When a carrier robot's battery is flat, someone pulls a knob and both gearboxes let go of the wheels. This part links the knob to the two gearboxes. Positions are across the robot from its middle, plus to the right.

- It passes through both hull walls, outer faces at ±175, in holes of 18 that need sealing round it.
- Each gearbox has an upright pin with a 6 mm shoulder, at +107.5 and -117.5 with the clutches engaged.
- Pulling moves both pins 10 mm to the right. Detents in the gearboxes hold each end.
- The gearboxes are moved up to 15 mm up and 4 mm down when chains are set; the link must allow it.
- Knob: M6 stud 12 long, seated at +270. On the left there is room to -300.
- A hand's pull, up to 200 N. Wet outside the hull.
- 200 a year.

Both pins move the same way by the same amount, so one straight rod does the work with no levers. It is drawn 6061 bar of 12 mm, faced and chamfered at the ends. Aluminium doesn't rust where it runs in the rubber grommets.

Two upright cross holes of 6.2 mm take the 6 mm pins. The pins slide up and down in them when the chains are set, so the rod stays in line with its wall holes. At a cross hole about 42 mm² of section remains, and 200 N gives only 5 MPa.

The rod runs from -197 to +270. On the left it stands 22 mm outside the wall, and still 12 mm when pulled, so it never leaves its grommet.

The right end is tapped M6, 15 mm deep, for the 12 mm stud. The cross holes are drilled in a jig, because their spacing decides whether both clutches move fully.

The part in FreeCAD (millimetres):

```python
"""Release rod. Lies across the hull, and pulls both gearboxes' clutches out. Their pins slide in its cross holes when the chains are set.
Here z runs across the robot from its middle, plus to the right, and x points up."""

import math
import FreeCAD as App
import Part
from FreeCAD import Vector

RAIL_Y = 112
END_CHAMFER = 1
TAP_DRILL = {3: 2.5, 6: 5, 8: 6.8, 10: 8.5}
GEAR_SIDE = 31
GEAR_FACE = 36.5
MOUNT_T = 5
GEAR_Y = RAIL_Y - MOUNT_T - GEAR_FACE
SHIFT_END = 12
SHIFT_TRAVEL = 10
PIN_HOLE = 6.2
ROD_D = 12
ROD_ENDS = (-197, 270)
ROD_THREAD = 15
ROD_DRILL = 19
SHIFT_ENDS = (GEAR_SIDE + SHIFT_END / 2, -GEAR_SIDE - SHIFT_TRAVEL - SHIFT_END / 2)
PINS_Y = (GEAR_Y + SHIFT_ENDS[0], -GEAR_Y + SHIFT_ENDS[1])
DOWN = Vector(0, 0, -1)


def tan(angle):
    return math.tan(math.radians(angle))


start, end = ROD_ENDS
core = TAP_DRILL[6] / 2

rod = Part.makeCylinder(ROD_D / 2, end - start, Vector(0, 0, start))
rod = rod.makeChamfer(END_CHAMFER, [e for e in rod.Edges if isinstance(e.Curve, Part.Circle)])

for y in PINS_Y:
    rod = rod.cut(Part.makeCylinder(PIN_HOLE / 2, 2 * ROD_D, Vector(-ROD_D, 0, y), Vector(1, 0, 0)))

# M6 for the knob
thread = Part.makeCylinder(3, ROD_THREAD, Vector(0, 0, end), DOWN)
drill = Part.makeCylinder(core, ROD_DRILL, Vector(0, 0, end), DOWN)
tip = Part.makeCone(core, 0, core / tan(59), Vector(0, 0, end - ROD_DRILL), DOWN)
rod = rod.cut(thread.multiFuse([drill, tip]))

result = rod.removeSplitter()
Part.show(result)
```
